- Holds a small camera in a drone's nose and tilts it 34 degrees up and down.
- Datum: the tilt axis, running across the aircraft; distances forward and back are from it.
- Camera: body 20.5 mm square with bevelled corners, from 8 forward to 7 back; lens barrel 17 mm across ahead of that; 14 g. It goes in from behind, is glued, and its lead leaves at the back.
- Pivots: a 4 mm servo shaft on one side and a 4 mm pin on the other, both glued in, with ends 10.6 from the centre. Spacers 10 mm across bear on the cradle's sides at 13.5 from the centre.
- Room to swing: 44 wide, 38 high, 17.5 behind the axis.
- The servo gives 0.03 N m. Rain can reach the front.
- 400 a year.

The camera goes in from behind, so the cradle is a box open at the back, with a bore in front for the lens. It is moulded in PC-ABS, and the tool opens along the line of sight. The square room widens slightly to the rear and the 17.2 mm lens bore to the front, so both cores draw out.

The room starts at 20.6 mm across, which centres the 20.5 mm body. Walls of 3 mm make the outside 27 mm, which meets the spacers and gives each pivot almost 3 mm of glued length. The two 4.1 mm pivot holes are drilled in a jig after moulding, which saves side cores in the tool.

The farthest corner is 16 mm from the axis. That clears the room's 19 mm half height and the 17.5 mm behind at any tilt. A short collar protects the lens barrel's root.

The part in FreeCAD (millimetres):

```python
"""Camera cradle."""

import math
import FreeCAD as App
import Part
from FreeCAD import Vector

cradle_w = 13.5
cradle_wall = 3
cradle_holes = [(1, 4.1), (-1, 4.1)]
cradle_back = 8
ALONG_Y = Vector(0, 1, 0)


def tan(degrees):
    return math.tan(math.radians(degrees))


def both_sides(half):
    """A whole outline, anticlockwise, from its +x half."""
    return [*half, *[(-x, y) for x, y in reversed(half)]]


def octagon(w, cut_w, by=0):
    """A square outline with cut corners, its edges moved inward by by."""
    cut_w -= by * (2 - math.sqrt(2))
    w -= by
    return both_sides([(w - cut_w, -w), (w, -w + cut_w), (w, w - cut_w), (w - cut_w, w)])


def panel(outline):
    return Part.Face(Part.makePolygon([*outline, outline[0]]))


def facets(rings):
    """A loft with flat faces through rings of corners."""
    sides = [panel([a, b, d, c]) for low, high in zip(rings, rings[1:])
             for a, b, c, d in zip(low, low[1:] + low[:1], high, high[1:] + high[:1])]
    return Part.makeSolid(Part.Shell([panel(rings[0][::-1]), *sides, panel(rings[-1])]))


def tiers(w, cut_w, levels):
    """A faceted block along y: the octagon at each (height, inset)."""
    return facets([[Vector(x, y, z) for x, z in octagon(w, cut_w, by)] for y, by in levels])


def drill(d, depth, point, way):
    return Part.makeCylinder(d / 2, depth, point, -way)


def peg(d, y0, y1, slope=0.6):
    """A moulded boss or cored hole, d across at y0 and widening toward y1."""
    wide = d / 2 + abs(y1 - y0) * tan(slope)
    low, high = (d / 2, wide) if y1 > y0 else (wide, d / 2)
    return Part.makeCone(low, high, abs(y1 - y0), Vector(0, min(y0, y1), 0), ALONG_Y)


def cradle_room():
    return tiers(cradle_w - cradle_wall, 1.5, [(-8, 0.2), (cradle_back, 0)])


drilled = True

cradle = tiers(cradle_w, 4, [(cradle_back, 0), (-8.8, 0.2), (-10, 1.4)])
cradle = cradle.fuse(peg(20, -12.5, -10)).removeSplitter()
cradle = cradle.cut(cradle_room())
cradle = cradle.cut(peg(17.2, -8, -12.5))
for side, d in cradle_holes * drilled:
    cradle = cradle.cut(drill(d, cradle_wall + 1, Vector(side * cradle_w, 0, 0), Vector(side, 0, 0)))

result = cradle.removeSplitter()
Part.show(result)
```
